A technician grips this part to release a data plug and draw it from a crowded rack, with up to 30 N straight back. It attaches to two upright steel tangs, 0.5 thick, centred 8.35 either side of the plug's middle. From the plug's tip and underside, the tangs run from y 74 to 80 and z 6.2 to 9.6, each with 1.6 mm holes at y 75.7 and 78.4. Ahead of y 74 the steel plates also reach up to z 9.6, and from y 65.2 to 72 they rise to a steel bridge across the plug, whose top is at z 11.5. A cable boot, 6.6 across and slimmer at its end, lies between the tangs on an axis at z 5.4 and ends at y 103. Keep within 21 wide, z 13 and y 137 at rest. The grip must flex if knocked, indoors at up to 70 °C. 200,000 a year.

TPU is moulded straight over the tangs, and fills their holes. Each leg carries 15 N through two 1.6 mm plugs of plastic, each sheared at both faces: 15 / (4 x 2.0) = 1.9 MPa, so the joint doesn't depend on adhesion.

Two legs, 15 apart inside, pass either side of the boot and join behind y 101, where the boot is slim. The tab is 2.4 thick with its underside at z 9.1, clear above the boot. Round the tangs the legs are 3.6 deeper, which covers the steel below, and they slope back up to the thin section. Their front ends are cut away under z 9.6 to clear the steel plates.

The grip narrows to about 13 mm at a waist and widens again behind it, so fingers don't slip off. Two shallow dishes, 0.4 and 0.7 deep, give the thumb a seat. The tab ends at y 121.8.

The part in FreeCAD (millimetres):

```python
"""Pull tab, from the front of its legs: the origin is at y 72.8 and z 9.6 from the plug's tip and underside."""

import math

import FreeCAD as App
import Part
from FreeCAD import Vector

width = 18.35  # SFF-8661
hump_z = 11.5
skin_draft = 0.6
side = width / 2
sheet = 0.5
plate_end = 74
tang_x, tang_y, tang_z0, tang_z1, tang_hole, tang_holes = 8.35, 80, 6.2, 9.6, 1.6, (75.7, 78.4)
tab_y, tab_length, tab_thick, leg_x = 72.8, 49, 2.4, 7.5
opening, opening_r, root_y, root_length, root_drop = 28.2, 4, 1.4, 7.2, 3.6
grip = [(side, 29.4, 3), (5.7, 37.2, 13), (9.8, tab_length, 3.5)]  # x, y, radius
dishes = [([(7.2, 30.2, 0.8), (4.6, 37.2, 13), (8.1, 47.6, 2.2)], 0.4),
          ([(3.9, 32.6, 1.3), (2.6, 38, 14), (4.2, 43.9, 1.5)], 0.7)]  # outline, depth


def both_sides(half):
    """A whole outline from its right half."""
    return [*half, *[(-x, *rest) for x, *rest in reversed(half)]]


def rounded(points, z):
    """A face at height z through points (x, y) or (x, y, corner radius)."""
    corners = [Vector(x, y, z) for x, y, *_ in points]
    path = []
    for i, (x, y, *radius) in enumerate(points):
        corner = corners[i]
        if not radius:
            path.append((corner,))
            continue
        r = radius[0]
        back = (corners[i - 1] - corner).normalize()
        ahead = (corners[(i + 1) % len(corners)] - corner).normalize()
        inward = (back + ahead).normalize()
        half_angle = back.getAngle(ahead) / 2
        reach = r / math.tan(half_angle)
        path.append((corner + back * reach,
                     corner + inward * (r / math.sin(half_angle) - r),
                     corner + ahead * reach))
    edges = []
    for before, here in zip([path[-1], *path], path):
        edges.append(Part.LineSegment(before[-1], here[0]).toShape())
        if len(here) == 3:
            edges.append(Part.Arc(*here).toShape())
    return Part.Face(Part.Wire(edges))


def make_tangs():
    """The steel tangs, which the legs enclose, placed from the plug's tip and underside."""
    r = sheet / 2
    d = r * math.sqrt(0.5)
    x = tang_x - sheet / 2

    def line(a, b):
        return Part.LineSegment(Vector(x, *a), Vector(x, *b)).toShape()

    def arc(a, b, c):
        return Part.Arc(Vector(x, *a), Vector(x, *b), Vector(x, *c)).toShape()

    outline = Part.Wire([
        line((plate_end, tang_z1), (tang_y - r, tang_z1)),
        arc((tang_y - r, tang_z1), (tang_y - r + d, tang_z1 - r + d), (tang_y, tang_z1 - r)),
        line((tang_y, tang_z1 - r), (tang_y, tang_z0 + r)),
        arc((tang_y, tang_z0 + r), (tang_y - r + d, tang_z0 + r - d), (tang_y - r, tang_z0)),
        line((tang_y - r, tang_z0), (plate_end + r, tang_z0)),
        arc((plate_end + r, tang_z0), (plate_end + r - d, tang_z0 - r + d), (plate_end, tang_z0 - r)),
        line((plate_end, tang_z0 - r), (plate_end, tang_z1)),
    ])
    tang = Part.Face(outline).extrude(Vector(sheet, 0, 0))
    for y in tang_holes:
        centre = Vector(x, y, (tang_z0 + tang_z1) / 2)
        tang = tang.cut(Part.makeCylinder(tang_hole / 2, sheet, centre, Vector(1, 0, 0)))
    return tang.fuse(tang.mirror(Vector(0, 0, 0), Vector(1, 0, 0)))


top = hump_z - tang_z1
under = top - tab_thick
outline = both_sides([(leg_x, opening, opening_r), (leg_x, 0), (side, 0), *grip])
tab = rounded(outline, under).extrude(Vector(0, 0, tab_thick))
rim = [e for e in tab.Edges if e.CenterOfMass.z > top - 0.01 and e.CenterOfMass.y > 0.01]
tab = tab.makeFillet(0.4, rim)
for outline, depth in dishes:
    dish = rounded(both_sides(outline), top).extrude(Vector(0, 0, -depth))
    tab = tab.cut(dish)

# the legs are deeper round the tangs
leg_length = root_length + root_drop + 1
inset = root_drop * math.tan(math.radians(skin_draft))
slope = Part.Face(Part.makePolygon([
    Vector(-width, root_length, under - root_drop),
    Vector(-width, root_length + root_drop, under),
    Vector(-width, opening, under),
    Vector(-width, opening, under - root_drop),
    Vector(-width, root_length, under - root_drop),
])).extrude(Vector(2 * width, 0, 0))
leg = Part.Face(Part.makePolygon([
    Vector(leg_x, 0, under),
    Vector(side, 0, under),
    Vector(side - inset, 0, under - root_drop),
    Vector(leg_x + inset, 0, under - root_drop),
    Vector(leg_x, 0, under),
])).extrude(Vector(0, leg_length, 0)).cut(slope)
tab = tab.fuse([leg, leg.mirror(Vector(0, 0, 0), Vector(1, 0, 0))])

# clear of the steel plates ahead of the tangs
clearance = Part.makeBox(2 * width, root_y + 1, hump_z, Vector(-width, -1, -hump_z))
tab = tab.cut(clearance)
tab = tab.cut(make_tangs().translated(Vector(0, -tab_y, -tang_z1)))

result = tab.removeSplitter()
Part.show(result)
```
